Three of these gears run in the output stage of a small gearbox, 9,000 a year in all. Each one rolls between a driven sun and a fixed ring.

- Sun: 18 teeth, profile shift +0.65. Ring: 72 teeth, shift +0.5, 28.56 mm across the tips. Both have module 0.4 and 20 degrees.
- Pin: 5 mm, hardened, 9.2 mm from the gearbox axis.
- 18 loose needles, 1 mm thick and 7.8 mm long, run straight between pin and gear.
- Axial room: 8.2 mm, between a washer and the carrier.
- Load on the pin: 880 N while accelerating, 1,420 N at a rare peak. Sun and ring each give about half of it.
- Speed on the pin: 886 rpm, in grease.
- Backlash at the output should stay small.

The tooth count follows from the ring: 72 teeth less 2 x 9.2 / 0.4 leaves 26. A profile shift of 0.5 matches the ring's, so that mesh runs at the standard centre distance.

Width is what carries the load here. The gear takes 8 mm of the 8.2 available, and the flanks against the sun then see about 1,490 MPa while accelerating. That is the endurance limit of a case-hardened tooth, so nothing softer will do: the gear is hobbed from 16MnCr5, case-hardened and ground.

The bore is also the needles' track, so it has to be as hard and smooth as a bearing ring. Pin and needles add up to 7 mm, and 0.005 mm of play makes it 7.005. Between bore and tooth roots 1.4 mm of rim remains. The teeth are thinned by 0.012 mm, which keeps the backlash low.

The part in CadQuery (millimetres):

```python
"""Second planet."""

from math import acos, cos, degrees, radians, sin, tan
import cadquery as cq

EDGE = 0.2  # lead-in on turned edges
MODULE, PRESSURE_ANGLE, THINNING = 0.4, 20, 0.012
PLANET_TEETH = 26
PLANET_SHIFT, ADDENDUM, DEDENDUM = 0.5, 0.9, 1.25
NEEDLE_CIRCLE, NEEDLE_PLAY = 7, 0.005  # G6, round 18 needles of 1 on the 5 mm pin
PLANET_BORE = NEEDLE_CIRCLE + NEEDLE_PLAY
SECOND_FACE = 8


def polar(r, angle):
    return r * cos(radians(angle)), r * sin(radians(angle))


def tooth_r(teeth, height):
    """The radius that lies so many modules outside a gear's shifted datum circle."""
    return MODULE * (teeth / 2 + PLANET_SHIFT + height)


def flank_angle(teeth, r, thinning):
    """Degrees from a tooth's middle to its involute flank at radius r."""
    pitch_r, involute = MODULE * teeth / 2, lambda a: tan(a) - a
    base_r = pitch_r * cos(radians(PRESSURE_ANGLE))
    widening = 2 * PLANET_SHIFT * MODULE * tan(radians(PRESSURE_ANGLE)) - thinning
    return 90 / teeth + degrees(involute(radians(PRESSURE_ANGLE)) - involute(acos(min(base_r / r, 1))) + widening / 2 / pitch_r)


def gear_outline(teeth):
    """Involute teeth, the first on +x."""
    step = 360 / teeth
    low, high = tooth_r(teeth, -DEDENDUM), tooth_r(teeth, ADDENDUM)
    half = (low + high) / 2
    foot, waist, tip = (flank_angle(teeth, r, THINNING) for r in (low, half, high))
    outline = cq.Workplane("XY").moveTo(*polar(low, -foot))
    for middle in (k * step for k in range(teeth)):
        outline = (
            outline
            .threePointArc(polar(half, middle - waist), polar(high, middle - tip))
            .threePointArc(polar(high, middle), polar(high, middle + tip))
            .threePointArc(polar(half, middle + waist), polar(low, middle + foot))
            .threePointArc(polar(low, middle + step / 2), polar(low, middle + step - foot))
        )
    return outline.close()


face = SECOND_FACE

gear = (
    gear_outline(PLANET_TEETH)
    .extrude(face)
    .faces(">Z").workplane(origin=(0, 0, 0))
    .hole(PLANET_BORE)
)

# the bore's two rims are the only edges centred on the axis
result = (
    gear.edges(cq.selectors.BoxSelector((-1, -1, -1), (1, 1, face + 1)))
    .chamfer(EDGE)
)
```
